This is the beam across each end of a cabinet's frame, just under the deck. One design serves both ends, 800 a year.

Measure from the middle of its length and from the deck's underside. It is welded between two posts whose faces are 517 mm apart. The 10 mm deck lies on it and is held by countersunk M5 x 16 screws, 245 mm to each side of the middle. At one end of the cabinet a 12 mm plate, 240 mm wide and flush with the top, is welded to the beam's inner side. A robot arm stands on that plate, whose other edge is welded to a second beam 250 mm away.

The arm weighs about 45 kg with its load and tilts the plate with up to 420 N m. Tilt shows directly as error at the arm's tip. Indoors, painted with the frame.

The worst case is the arm tilting across the two beams. That puts 420 / 0.25 = 1680 N on this one, plus half the weight, about 1900 N in all.

Taken at mid-span on free ends, the bending moment is 1900 x 0.517 / 4 = 246 N m. A 40 x 40 x 5 mm square tube in S235 has a section modulus of about 6.5 cm³, so the stress is 38 MPa against a yield of 235. The sag is about 0.2 mm, and less in fact, since the ends are welded and the plate spreads the load.

The tube is sawn to 517 mm. Its flat sides take the plate's weld and the deck without brackets.

The two M5 threads go straight into the top wall. The screws reach 6 mm below the deck and use its full 5 mm. They sit 13.5 mm from the ends, away from the highest bending. They are tapped in the welded frame, so heat cannot pull them out of place.

The model, in build123d:

```python
"""Cross rail. It runs along z from one end at z = 0, so its middle is z = 258.5; the deck's underside is y = 20."""

from build123d import *

WIDTH = 600
SKIN = 1.5
TUBE, TUBE_WALL, TUBE_R = 40, 5, 7.5
POST_X = WIDTH / 2 - SKIN - TUBE / 2
DECK_SCREW_X, DECK_M = 245, 5
UP = (Align.CENTER, Align.CENTER, Align.MIN)


def tube_section():
    with BuildSketch() as tube:
        RectangleRounded(TUBE, TUBE, TUBE_R)
        RectangleRounded(TUBE - 2 * TUBE_WALL, TUBE - 2 * TUBE_WALL, TUBE_R - TUBE_WALL, mode=Mode.SUBTRACT)
    return tube.sketch


CROSS_RAIL = 2 * POST_X - TUBE


def cross_rail_holes():
    """Tapped, for the deck."""
    return [((0, TUBE / 2, CROSS_RAIL / 2 + side * DECK_SCREW_X), (0, -1, 0)) for side in (-1, 1)]


length = CROSS_RAIL
holes = cross_rail_holes()
m = DECK_M

with BuildPart() as tube:
    extrude(tube_section(), length)
    for at, along in holes:
        with Locations(Plane(at, z_dir=along).location):
            Cylinder(m / 2, TUBE_WALL, align=UP, mode=Mode.SUBTRACT)

result = tube.part
```
